The open, sawn ends of a toy drone's landing skids need covering so that they cannot scratch, and the same piece must stop a foam sleeve from creeping off. The skid is a 5 mm round tube with a 0.4 mm wall; taking its end as datum, the sleeve, 17 mm across, begins 5 mm in and carries the whole landing load, so only the sleeve's sideways creep pushes on this piece. It is fitted once, for good, after the sleeve, and 200,000 are needed a year.

Since the sleeve keeps it off the floor, the cap only has to cover, stay on and form a shoulder. A small ABS moulding does that, and ABS glues and paints easily.

It reaches 5 mm over the tube, right up to the sleeve. The bore is 5.15 mm, a slip fit with room for glue, and has a 0.3 mm lead-in. A ledge 0.4 mm wide at the bottom stops the tube's end, so every cap sits at the same depth.

Outside it is 7.1 mm across and widens by 1° a side toward the mouth, for release from the mould. That leaves a shoulder of about 1.1 mm above the tube for the sleeve to lean on. The end is a plain half-ball with no edge to scratch.

CAD program (build123d, mm):

```python
"""Skid cap."""

import math
from build123d import *

SLIP = 0.15  # play of a tube, boss or bought part in its moulded seat
LEG_TUBE_D = 5
CAP_D, CAP_GRIP = 7.1, 5


def tan(degrees):
    return math.tan(math.radians(degrees))


outer, inner = CAP_D / 2, (LEG_TUBE_D + SLIP) / 2
with BuildPart() as cap:
    with BuildSketch(Plane.XZ):
        with BuildLine():
            Polyline((outer, 0), (outer + CAP_GRIP * tan(1), -CAP_GRIP), (inner + 0.3, -CAP_GRIP), (inner, 0.3 - CAP_GRIP), (inner, 0), (inner - 0.4, 0))
            CenterArc((0, 0), inner - 0.4, 0, 90)
            Line((0, inner - 0.4), (0, outer))
            CenterArc((0, 0), outer, 0, 90)
        make_face()
    revolve(axis=Axis.Z)

result = cap.part
```
